We need a cab roof for a toy truck that children assemble by hand, 20,000 a year. It closes the top of the cab and ties two side panels together there.

The panels are 2.5 mm thick and stand 57 mm apart inside. Each has one level slot, 11 by 2.1 mm. Measured from the slot's centre, the windscreen's top edge is 17.5 mm ahead at the level of the roof's underside, and the side panels end 23.3 mm behind. A launcher comes down over the roof, and its lowest point there stops 4.7 mm above the slot's centre line. It never rests on the roof, so handling is the only load. The visible face is printed.

The slots call for a tab that can be squeezed, and the face for print, so this is 2.5 mm paper-faced foam board, printed and then die cut. Its upper face lies 1.25 mm above the slots' centre line and leaves more than 3 mm under the launcher.

The cab has about 6 mm more room behind the slot than ahead of it. A roof centred on its tabs would leave a gap at the rear, so the tabs sit 3 mm forward of the middle. The 39 mm board then reaches 16.5 mm ahead and 22.5 mm behind, close to both edges without touching.

One 11 mm tab a side is enough: its flat section stops the roof from tilting. The 57 mm body sets the distance between the panels, and the tabs stand 0.5 mm proud outside.

The model, in build123d:

```python
"""Roof. The origin is the middle of the board, 3 mm behind the slots' centre; +X points to the truck's rear."""

from build123d import *

BOARD = 2.5
TAB, PROUD = 11, 0.5  # width of a tab, and how far it stands out of its slot
NIB = 0.5
WIDTH = 62
INSIDE = WIDTH - 2 * BOARD
ROOF_LENGTH = 39
ROOF_SHIFT = 3
length = ROOF_LENGTH
span = INSIDE
tabs = (-ROOF_SHIFT,)
hole = None
hole_at = 0

with BuildPart() as panel:
    with BuildSketch():
        RectangleRounded(length, span, NIB)
        with Locations(*[(x, 0) for x in tabs]):
            RectangleRounded(TAB, span + 2 * (BOARD + PROUD), NIB)
        if hole:
            with Locations((hole_at, 0)):
                Circle(hole / 2, mode=Mode.SUBTRACT)
    extrude(amount=BOARD / 2, both=True)

result = panel.part
```
